This cover closes the controller half of a hoverboard from below; a metal frame carries the rider. Take x outboard from the board's middle, y forward, z up from the axle line, where it meets the top cover (half width 33 mm at the waist, 93 mm from x = 130). M4 screws enter frame bosses at (58, ±47), (110, ±80) and (172, -82.5), at z = -6; tapping screws enter the top cover at (19, ±26.5) and (231, ±86), at z = 0. A lamp lens, x 130 to 202 and z -6 to -28, faces forward; 2.9 mm tapping screws hold its two ears at (122.5, 79) and (209.5, 79), at z = -13. A button and a charge socket, both with M12 threads, face back at x = 152 and 130, z = -16, and must survive the board tipping over. Wiring reaches z = -47, the ground is at -85, the 16 mm axle leaves outboard, and the 170 mm tyre begins at x = 238. Spray and UL 94 V-0 apply; 100,000 a year.

The shell only covers, so it is moulded in flame-retardant ABS with a wall mostly 2.8 mm thick. Its belly is 53 mm deep, which clears the wiring and leaves 32 mm above the ground.

Nine screws sit in deep wells, so their heads bear close to the bosses they pull on and don't touch the ground. A lip 1.3 mm thick and 2 mm high laps inside the top cover and lines up the seam.

Button and socket stand on a panel 2.3 mm thick, sunk to y = -78.5. That is 14.5 mm inside the shell's widest line, so a tipped board lands on the shell. A 2.5 mm hole beside the socket can hold the tether of a cap against spray.

A bulkhead at x = 227 keeps the tyre's spray out and clears the axle by 0.5 mm. Water that still gets in leaves through three slots at the lowest line. Two bosses beside the front opening hold the lens.

The model, in FreeCAD:

```python
"""Left bottom shell: left as seen from the front, on the rider's right."""

import FreeCAD as App
import Part
from FreeCAD import Vector
import math

DRAFT = 1.5
WALL = 2.8
HALF_WIDTH = 93
BELLY_DEPTH = 53
LEAN = math.tan(math.radians(2.5))  # draft at the seam
OVERRUN = 6  # the lofts run past the seam and are trimmed
ROWS = [  # x, half width, depth, fullness
    (-10, 34, 33, 2),
    (4, 33, 33, 2),
    (18, 35.5, 33, 2),
    (32, 41, 34.5, 2.05),
    (46, 49.5, 37.5, 2.1),
    (60, 59.5, 41.5, 2.15),
    (74, 69, 46, 2.2),
    (88, 78.5, 49.8, 2.25),
    (102, 87, 52.2, 2.3),
    (116, 91.5, BELLY_DEPTH, 2.33),
    *[(x, HALF_WIDTH, BELLY_DEPTH, 2.35) for x in range(130, 201, 14)],
]
STEP_X, STEP = (203, 204.5), 0.9  # the belly steps up a little toward the wheel
FLARE_X, FLARE = 270, 1.4  # and widens into the fender
SKIRT_X, SKIRT_DROP = 257, 4
HORN = [(230, -42), (233.5, -34), (236.8, -25.5), (238.6, -18), (240.8, -10.5), (244.5, -5.5), (250, -SKIRT_DROP)]  # x, z: the bottom shell's edge round the tyre
NECK_GAP = 0.6
LAP, LAP_HEIGHT, LAP_END = 1.3, 2, 248  # lap joint along the seam
BULKHEAD_X, AXLE_NOTCH = 227.3, 8.5  # keeps the tyre's spray out, to 0.5 round the axle
DRAIN_X, DRAIN_SIZE = (125, 137, 149), (6, 2.4)  # slots across the belly's lowest line; they also let the controller's beeps out
CLIP = 2.15  # depth in the wall to which bosses reach
NECK_WELL, FENDER_WELL = (19, 26.5), (231, 86)
FRAME_WELLS = [(58, 47), (110, 80)]
BACK_WELL = (172, 82.5)
WELL_FLOOR, WELL_BOSS_Z = 2.5, -6
SMALL_WELL_D, WELL_D = 7.6, 9
LAMP_X, LAMP_Z = (130, 202), (-6.5, -27.5)
LAMP_EARS, LAMP_EAR_Y, LAMP_EAR_Z = (122.5, 209.5), 79, -13
BUTTON_X, SOCKET_X, PANEL_Y, PANEL_Z, PANEL_THICK, PANEL_HOLE = 152, 130, 78.5, -16, 2.3, 12.2  # sunk, so that a board tipped back lands on its shell
TETHER = (9.5, -10)
TETHER_HOLE = 2.5


def both(*places):
    """The places on both sides of the middle line."""
    return [(x, side * y) for x, y in places for side in (1, -1)]


def frame_wells():
    return [*both(*FRAME_WELLS), (BACK_WELL[0], -BACK_WELL[1])]


SHELL_WELLS = both(NECK_WELL, FENDER_WELL)


def taper(length, draft):
    """How far a drafted face moves sideways over the length."""
    return length * math.tan(math.radians(draft))


def pins(places, d, tip, root, draft):
    """Round bosses or cored holes along z, d across at the tip and thicker toward the root."""
    length = abs(root - tip)
    solids = []
    for x, y in places:
        base, axis = Vector(x, y, tip), Vector(0, 0, root - tip)
        if draft:
            pin = Part.makeCone(d / 2, d / 2 + taper(length, draft), length, base, axis)
        else:
            pin = Part.makeCylinder(d / 2, length, base, axis)
        # the seam of a boss faces outward, into its rib
        solids.append(pin.rotated(base, Vector(0, 0, 1), -90 if y > 0 else 90))
    return solids


def slot(a, b, radius, z):
    """A round-ended outline about the line from a to b."""
    a, b = Vector(a[0], a[1], z), Vector(b[0], b[1], z)
    ahead = (b - a).normalize() * radius
    across = Vector(-ahead.y, ahead.x, 0)
    return Part.Wire([
        Part.LineSegment(a - across, b - across).toShape(),
        Part.Arc(b - across, b + ahead, b + across).toShape(),
        Part.LineSegment(b + across, a + across).toShape(),
        Part.Arc(a + across, a - ahead, a - across).toShape(),
    ])


def rib(a, b, width, root, tip, draft=DRAFT):
    """A round-ended rib from a to b."""
    narrow = width / 2 - taper(abs(tip - root), draft)
    return Part.makeLoft([slot(a, b, width / 2, root), slot(a, b, narrow, tip)], True, True)


def outline(corners, y, grow=0.0):
    """A convex outline with (x, z, radius) corners, standing at y and offset outward by grow."""
    points = [Vector(x, y, z) for x, z, _ in corners]
    bends = []
    for i, (_, _, radius) in enumerate(corners):
        p = points[i]
        a = (points[i - 1] - p).normalize()
        b = (points[(i + 1) % len(points)] - p).normalize()
        inward = (a + b).normalize()
        sine = (a - b).Length / 2  # of half the corner's angle
        radius = max(radius + grow, 0)
        p = p - inward * (grow / sine)
        reach = radius * math.sqrt(1 / sine ** 2 - 1)
        bends.append((radius, p + a * reach, p + inward * (radius / sine - radius), p + b * reach))
    edges = []
    for (radius, start, middle, end), following in zip(bends, bends[1:] + bends[:1]):
        if radius:
            edges.append(Part.Arc(start, middle, end).toShape())
        edges.append(Part.LineSegment(end, following[1]).toShape())
    return Part.Wire(edges)


def along(points, run, s):
    k = max(i for i in range(len(run) - 1) if run[i] <= s)
    return points[k] + (points[k + 1] - points[k]) * ((s - run[k]) / (run[k + 1] - run[k]))


def turn(ratio):
    return abs(math.atan2(ratio.imag, ratio.real))


def arch(width, height, fullness, count=16):
    """Half a section from seam to crown as y + iz, with its points closer where it curves."""
    turns = [k * math.pi / 400 for k in range(200)]
    fine = [complex(width * math.cos(t) ** (2 / fullness), height * math.sin(t) ** (2 / fullness)) for t in turns]
    last = fine[-1].real
    fine += [complex(last * (1 - k / 40), height) for k in range(1, 41)]
    steps = [b - a for a, b in zip(fine, fine[1:])]
    run = [0]
    for p, d, e in zip(fine, steps, [steps[0], *steps]):
        run.append(run[-1] + abs(d) + 20 * turn(d / e) + 45 * turn(1 + d / p))
    return [along(fine, run, run[-1] * k / count) for k in range(count + 1)]


def section(x, half):
    """A whole row from its half of y + iz: run on past the seam, and leaning in from there for draft."""
    half = [half[0] - OVERRUN * 1j, *half]
    side = [Vector(x, p.real * (1 - LEAN * p.imag / (1 + (p.imag / 20) ** 2) / abs(p)), -p.imag) for p in half]
    return side + [Vector(x, -p.y, p.z) for p in side[-2::-1]]


def belly_row(x, width, depth, fullness):
    width += FLARE * max(x - STEP_X[1], 0) / (FLARE_X - STEP_X[1])
    return section(x, arch(width, depth, fullness))


def belly_net():
    rows = [*ROWS, *[(x, *ROWS[-1][1:]) for x in range(ROWS[-1][0] + 14, FLARE_X + 1, 14)]]
    return [belly_row(*row) for row in rows]


def inset(depth):
    """The belly's net moved into the wall by depth; its edges stand out a little so that cuts pass cleanly through."""
    rows, out = belly_net(), []
    for i, row in enumerate(rows):
        before, after, new = rows[max(i - 1, 0)], rows[min(i + 1, len(rows) - 1)], []
        for j, p in enumerate(row):
            lengthwise = Vector(0, 0, 0)
            for d in (after[j] - p, p - before[j]):
                if d.Length > 0:
                    lengthwise = lengthwise + d.normalize()
            crosswise = row[min(j + 1, len(row) - 1)] - row[max(j - 1, 0)]
            q = p - lengthwise.cross(crosswise).normalize() * depth
            if j in (0, len(row) - 1):
                q.z = p.z + depth / 4
            if i in (0, len(rows) - 1):
                q.x = p.x + (depth if i else -depth) / 4
            new.append(q)
        out.append(new)
    return out


def spline(row):
    """A fair quintic curve along the row; its control points stand out by as much as the curve falls short of them."""
    control = [row[0], *[b - (a - b * 2 + c) / 4 for a, b, c in zip(row, row[1:], row[2:])], row[-1]]
    knots = [float(k) for k in (0, *range(3, len(row) - 3), len(row) - 1)]
    curve = Part.BSplineCurve()
    curve.buildFromPolesMultsKnots(control, [6] + [1] * (len(knots) - 2) + [6], knots, False, 5)
    return curve.toShape()


def rim(row):
    return Part.Wire([spline(row), Part.LineSegment(row[-1], row[0]).toShape()])


def run_out(a, b, c):
    return [p * 3 - q * 3 + r for p, q, r in zip(a, b, c)]


def lofted(rows):
    """The net gets a row between each two, which keeps its loft from rippling."""
    more = [run_out(*rows[:3]), *rows, run_out(*rows[:-4:-1])]
    between = [[((b + c) * 9 - a - d) / 16 for a, b, c, d in zip(*more[k:k + 4])] for k in range(len(rows) - 1)]
    rows = [row for pair in zip(rows, between) for row in pair] + rows[-1:]
    return Part.makeLoft([rim(row) for row in rows], True, False, False, 8)


def stepped_belly():
    _, width, depth, fullness = ROWS[-1]
    edge = belly_row(STEP_X[0], width, depth, fullness)
    band = [rim(belly_row(x, width, depth - STEP, fullness)) for x in (STEP_X[1], FLARE_X - 2)]
    return lofted([*belly_net()[:len(ROWS) - 1], edge]).fuse(Part.makeLoft([rim(edge), *band], True, True))


def seam_plan(depth, z):
    """The outline of the seam, that deep in the wall."""
    side = [Vector(row[1].x, row[1].y, z) for row in inset(depth)]
    other = [Vector(p.x, -p.y, z) for p in side]
    near, far = Part.BSplineCurve(), Part.BSplineCurve()
    near.interpolate(side)
    far.interpolate(other)
    return Part.Face(Part.Wire([
        near.toShape(),
        Part.LineSegment(side[-1], other[-1]).toShape(),
        far.toShape(),
        Part.LineSegment(other[0], side[0]).toShape(),
    ]))


def neck_cut():
    """The gap between the halves, with the chamfer on the shell's lip."""
    r = ROWS[1][1]
    profile = [(-14, 0), (NECK_GAP, 0), (NECK_GAP, r - 1), (NECK_GAP + 3, r + 2), (-14, r + 2), (-14, 0)]
    face = Part.Face(Part.makePolygon([Vector(x, 0, z) for x, z in profile]))
    return face.revolve(Vector(0, 0, 0), Vector(1, 0, 0), 360)


def axle_notch():
    return Part.makeCylinder(AXLE_NOTCH, 6, Vector(BULKHEAD_X - 3, 0, 0), Vector(1, 0, 0))


def lamp_outline(y, grow):
    """A leaf: pointed at its upper inner and lower outer corners, round at the other two."""
    (x0, x1), (z0, z1) = LAMP_X, LAMP_Z
    return outline([(x0, z0 - 1, 0), (x0 + 7, z1, 15), (x1, z1, 0), (x1 - 5, z0 + 0.5, 15)], y, grow)


def lamp_opening():
    return Part.makeLoft([lamp_outline(100, 0.6), lamp_outline(77, 0.6 - taper(100 - 77, 0.7))], True, True)


def panel_outline(reach, bottom, splay, y, grow=0.0):
    """Round over button and socket, and open downward, where the belly falls away."""
    return outline([
        (SOCKET_X - reach, PANEL_Z + reach, reach - 1),
        (SOCKET_X - reach - splay, bottom, 0),
        (BUTTON_X + reach + splay, bottom, 0),
        (BUTTON_X + reach, PANEL_Z + reach, reach - 1),
    ], y, grow)


def panel_opening():
    """The recess, and the holes for button, socket and the cap's tail."""
    root = panel_outline(9.3, -38, 0, -100)
    tip = panel_outline(9.3, -38, 0, -PANEL_Y, -taper(100 - PANEL_Y, 1))
    opening = [Part.makeLoft([root, tip], True, True)]
    length = PANEL_THICK + 2
    for x, z, d in [
        (SOCKET_X, PANEL_Z, PANEL_HOLE),
        (BUTTON_X, PANEL_Z, PANEL_HOLE),
        (SOCKET_X + TETHER[0], PANEL_Z + TETHER[1], TETHER_HOLE),
    ]:
        base = Vector(x, PANEL_THICK + 1 - PANEL_Y, z)
        opening.append(Part.makeCone(d / 2, d / 2 + taper(length, 0.5), length, base, Vector(0, -1, 0)))
    return opening


def bottom_profile():
    """The side view to which the bottom shell is trimmed."""
    horn = Part.BSplineCurve()
    horn.interpolate([Vector(x, -100, z) for x, z in HORN])
    corners = [HORN[-1], (SKIRT_X - 0.3, -SKIRT_DROP + 0.3), (SKIRT_X - 0.1, 0), (LAP_END, 0), (LAP_END, LAP_HEIGHT), (-20, LAP_HEIGHT), (-20, -60), (HORN[0][0] - 0.7, -60), HORN[0]]
    rest = Part.makePolygon([Vector(x, -100, z) for x, z in corners])
    return Part.Face(Part.Wire([horn.toShape(), *rest.Edges])).extrude(Vector(0, 200, 0))


def bottom_wells():
    wells = pins(SHELL_WELLS, SMALL_WELL_D, -WELL_FLOOR, -45, 0.7) + pins(frame_wells(), WELL_D, WELL_BOSS_Z - WELL_FLOOR, -45, 0.7)
    screws = pins(SHELL_WELLS, 3.9, 0, -4, 0) + pins(frame_wells(), 4.5, WELL_BOSS_Z, WELL_BOSS_Z - 4, 0)
    return wells + screws


def drains():
    length, width = DRAIN_SIZE
    return [rib((x, -length / 2), (x, length / 2), width, -3 - BELLY_DEPTH, WALL + 2 - BELLY_DEPTH) for x in DRAIN_X]


def bottom_bosses():
    """All that stands inside a bottom shell."""
    ears = [(x, LAMP_EAR_Y) for x in LAMP_EARS]
    bosses = pins(SHELL_WELLS, SMALL_WELL_D + 3, 0, -50, 0.7) + pins(frame_wells(), WELL_D + 3.4, WELL_BOSS_Z, -50, 0.7)
    bosses += [rib((x, y), (x, y + math.copysign(12, y)), 7, -50, 0, 0.7) for x, y in SHELL_WELLS]
    bosses += [rib((x, y), (x - 5 * (x < 150), y + math.copysign(12, y)), 7, -50, WELL_BOSS_Z, 0.7) for x, y in frame_wells()]
    bulkhead = rib((BULKHEAD_X, -HALF_WIDTH), (BULKHEAD_X, HALF_WIDTH), 2.8, -55, 0, 0.6).cut(axle_notch())
    bosses += pins(ears, 6, LAMP_EAR_Z, -45, 0.7)
    bosses.append(Part.Face(panel_outline(11.3, -40, 0.5, PANEL_THICK - PANEL_Y)).extrude(Vector(0, -20, 0)))
    inside = bulkhead.multiFuse(bosses).removeSplitter()
    inside = inside.common(lofted(inset(CLIP)))
    return inside.cut(pins(ears, 2.25, LAMP_EAR_Z - 10, LAMP_EAR_Z + 1, 0.5))


def bottom_rebate():
    block = Part.makeBox(300, 240, 10, Vector(-20, -120, 0))
    return block.cut(seam_plan(LAP + 0.2, -1).extrude(Vector(0, 0, 12)))


shell = stepped_belly().cut(lofted(inset(WALL)))
shell = shell.fuse(bottom_bosses())
shell = shell.cut(bottom_rebate())
shell = shell.common(bottom_profile())
shell = shell.cut([neck_cut(), *bottom_wells(), *drains(), lamp_opening(), *panel_opening()])

result = shell.removeSplitter()
Part.show(result)
```
